A small rover's box body has a floor, a deck and upright walls. This part joins the walls to the floor; a second one joins them to the deck. Four are needed a year.

From the body's centre, x across and y along:
- Wall faces stand at x ±269 and y ±317, with slanted corners from (269, 221.8) to (173.8, 317).
- Side walls bring M4 screws at y 0, ±80, ±160. End walls bring M3 at x ±65, ±155, and at (±250.7, ±240.1) square to the slant. All lie 6 mm from the floor's or deck's face.
- Floor or deck brings 22 M4 screws: x ±261.5 at y ±40, ±120, ±200; y ±309.5 at x 0, ±130; and (±216.4, ±263.8).
- Battery and instruments need the middle open, 500 x 590 apart from the corners.
- A side knock at a wheel pulls single side-wall screws with up to 350 N.

The screws along the body's edges all end here, so the part is a closed ring with upright and level threads. I cut it from one 12 mm plate of 6061 by laser, then drill and tap it; a ring in one piece has no joints to align.

The thickness follows from the wall screws. At 6 mm from the face, an M4 thread has 4 mm of metal above and below it. The ring is 15 mm wide: the M4 wall threads are 8 deep and their drill goes 10.1, which leaves 4.9 mm to the inner edge. The opening stays 508 x 604.

Wall and lid screws are staggered by at least 25 mm, so the holes never meet. The lid threads go right through, which makes them easy to tap and clean. A side knock's 350 N is little for an M4 thread 8 deep, so the section is set by the room for the threads and not by strength.

The part in CadQuery (millimetres):

```python
"""Frame ring."""

import math
import cadquery as cq

PITCH = {3: 0.5, 4: 0.7}  # ISO 261


def polar(radius, angle):
    return radius * math.cos(math.radians(angle)), radius * math.sin(math.radians(angle))


def four(across, along):
    return [(x * across / 2, y * along / 2) for y in (-1, 1) for x in (-1, 1)]


BODY_W, BODY_L, BODY_CORNER = 550, 640, 100
SIDE_T = 6
END_T = 3
WING_L = 138
RING_T = 12
RING_W = 15
WALL_X, WALL_Y = BODY_W / 2 - SIDE_T, BODY_L / 2 - END_T
SIDE_SCREW_YS, END_SCREW_XS, WING_SCREW = (-160, -80, 0, 80, 160), (-155, -65, 65, 155), 110
RIM_SCREW_YS, RIM_SCREW_XS = (-200, -120, -40, 40, 120, 200), (-130, 0, 130)


def wing_point(side, along, inward=0):
    """A point on a slanted corner of the nose, measured from its bend and from its outer face."""
    run, rise = polar(1, 45)
    return side * (BODY_W / 2 - BODY_CORNER + (along - inward) * run), -BODY_L / 2 + (along + inward) * rise


def wing_hole(side, turn):
    """Mouth and inward direction of a wing screw's hole; turn -1 is the opposite corner."""
    x, y = wing_point(side, WING_SCREW, END_T)
    u, v = polar(1, 90 + 45 * side)
    return [(turn * x, turn * y, RING_T / 2)], (turn * u, turn * v, 0)


CORNER_SCREW = wing_point(1, WING_L / 2, END_T + RING_W / 2)
LID_BOLTS = (
    [(s * (WALL_X - RING_W / 2), y) for s in (-1, 1) for y in RIM_SCREW_YS]
    + [(x, s * (WALL_Y - RING_W / 2)) for s in (-1, 1) for x in RIM_SCREW_XS]
    + four(2 * CORNER_SCREW[0], 2 * CORNER_SCREW[1])
)
# blind tapped holes: points, direction, thread size, thread depth
RING_HOLES = [
    *[([(s * WALL_X, y, RING_T / 2) for y in SIDE_SCREW_YS], (-s, 0, 0), 4, 8) for s in (-1, 1)],
    *[([(x, s * WALL_Y, RING_T / 2) for x in END_SCREW_XS], (0, -s, 0), 3, 7) for s in (-1, 1)],
    *[(*wing_hole(s, turn), 3, 7) for s in (-1, 1) for turn in (1, -1)],
]


def drill(body, point, along, d, depth):
    plane = cq.Plane(origin=point, normal=along)
    return body.cut(cq.Workplane(plane).circle(d / 2).extrude(depth))


def inside_walls(inset):
    """The plan of the room between the walls, drawn in by inset."""
    x, y = WALL_X - inset, WALL_Y - inset
    slant = (BODY_W + BODY_L) / 2 - BODY_CORNER - (END_T + inset) * math.sqrt(2)
    quarter = [(x, slant - x), (slant - y, y)]
    half = quarter + [(-u, v) for u, v in reversed(quarter)]
    points = half + [(-u, -v) for u, v in half]
    return cq.Sketch().polygon(points + points[:1]).vertices().fillet(6)


ring = (
    cq.Workplane("XY")
    .placeSketch(inside_walls(0))
    .extrude(RING_T)
    .cut(cq.Workplane("XY").placeSketch(inside_walls(RING_W)).extrude(RING_T))
    .cut(cq.Workplane("XY").pushPoints(LID_BOLTS).circle(4 / 2).extrude(RING_T))
)
for points, along, size, depth in RING_HOLES:
    for point in points:
        ring = drill(ring, point, along, size, depth)
        ring = drill(ring, point, along, size - PITCH[size], depth + 3 * PITCH[size])

result = ring
```
